A sealed underwater housing has a vent port that stays open while the housing is pushed together and is closed last. I need the plug for it, 25 a year.

The port is in clear acrylic. Measured inwards from its flat outer face, there is a seat 15 mm across and 1.15 deep for an 11 x 1.5 O-ring, a plain mouth of 11.3 to a depth of 2.5, then a 7/16-20 UNF thread to 30. A connector with a 19 mm hexagon sits 24 mm to one side.

Outside is sea water at up to 0.55 MPa. The plug comes out at every service, by hand or with a hex key, and must not overload the acrylic.

Sea pressure helps here: over the ring's 14 mm outside it pushes the plug in with 0.55 × 154 = 85 N. The thread only has to hold the head down, and the real risk is a technician splitting the acrylic.

I turn it from acetal, which doesn't corrode and is kinder to a plastic thread than metal. The thread runs 24 mm, a little over two diameters, to spread the load. Neither limits the torque, so the plug must be tightened by fingers only, to about 0.5 N m, and the key kept for loosening. That gives roughly 0.5 / (0.2 × 0.0111) = 225 N, or 4.5 MPa on the 50 mm² where the head lands; a key easily gives ten times as much.

Someone will tighten it with the key all the same, so the socket is small enough to round out first. A 4 mm key bears on six half flats, from 0.45 mm (the pilot's edge) to 1.15 mm off their middles. With acetal yielding at 65 MPa over 4 mm of depth, it slips at about 6 × 65 × 4 × (1.15² - 0.45²) / 2 = 870 N mm, say 0.9 N m. That is 405 N, or 8 MPa under the head, where I allow acrylic 10 MPa. A 6 mm socket would hold to about 2.1 N m, or 19 MPa. Loosening takes no more than the 0.5 N m of tightening, so the key still serves for that. Once the socket has slipped it no longer does: that plug comes out with pliers on its knurl, and a new one goes in.

Acetal hemmed in at a corner can hold more than its plain yield. So try the first plugs with a torque driver in a port cut in metal: the key must slip between 0.6 and 1.1 N m. If it holds longer, broach the socket shallower.

The 17 mm head lands on the face outside the 15 mm seat, so the ring's squeeze is set by the seat at 23% and not by feel. Under the head a plain 11.1 mm collar, 1.5 mm long, backs the ring and enters the mouth. A relief of 9.3 mm separates it from the thread.

The head is 8 mm high for fingers. The program draws it smooth, so the drawing must call for a knurl. It has a broached 4 mm hexagon socket, 4 mm deep, over a drilled pilot. It stays about 4.5 mm clear of the connector's hexagon.

CAD program (CadQuery, mm):

```python
"""Port plug. Its head takes a key, and needs a knurl that is not drawn; it goes home on the acrylic, and the collar under it backs the O-ring.
z = 0 is the port's flat outer face; the thread runs into the port toward minus z."""

import math

import cadquery as cq

PORT_THREAD = 11.11
PLUG_D, PLUG_HEAD, PLUG_L = 17, 8, 28  # two diameters of thread in the acrylic
PLUG_KEY, PLUG_KEY_DEPTH, PLUG_PILOT_D, PLUG_PILOT_DEPTH = 4, 4, 4.1, 5.5  # hexagon socket, so small that it rounds out before the key overloads the acrylic


def half_section(points):
    """Half the section of a round piece, from (radius, z) corners."""
    return cq.Workplane("XZ").polyline(points).close()


PLUG_RELIEF = (-4, -1.5, 9.3)

r, head, (low, high, relief) = PORT_THREAD / 2, PLUG_D / 2, PLUG_RELIEF
socket = (
    cq.Workplane("XY", origin=(0, 0, PLUG_HEAD))
    .polygon(6, PLUG_KEY / math.cos(math.pi / 6))
    .extrude(-PLUG_KEY_DEPTH)
)
plug = (
    half_section([(0, -PLUG_L), (r - 1, -PLUG_L), (r, 1 - PLUG_L), (r, low), (relief / 2, low), (relief / 2, high), (r, high),
                  (r, 0), (head, 0), (head, PLUG_HEAD - 1), (head - 1, PLUG_HEAD), (0, PLUG_HEAD)])
    .revolve(360, (0, 0, 0), (0, 1, 0))
    .cut(socket)
    .faces(">Z").workplane()
    .hole(PLUG_PILOT_D, PLUG_PILOT_DEPTH)
)

result = plug
```
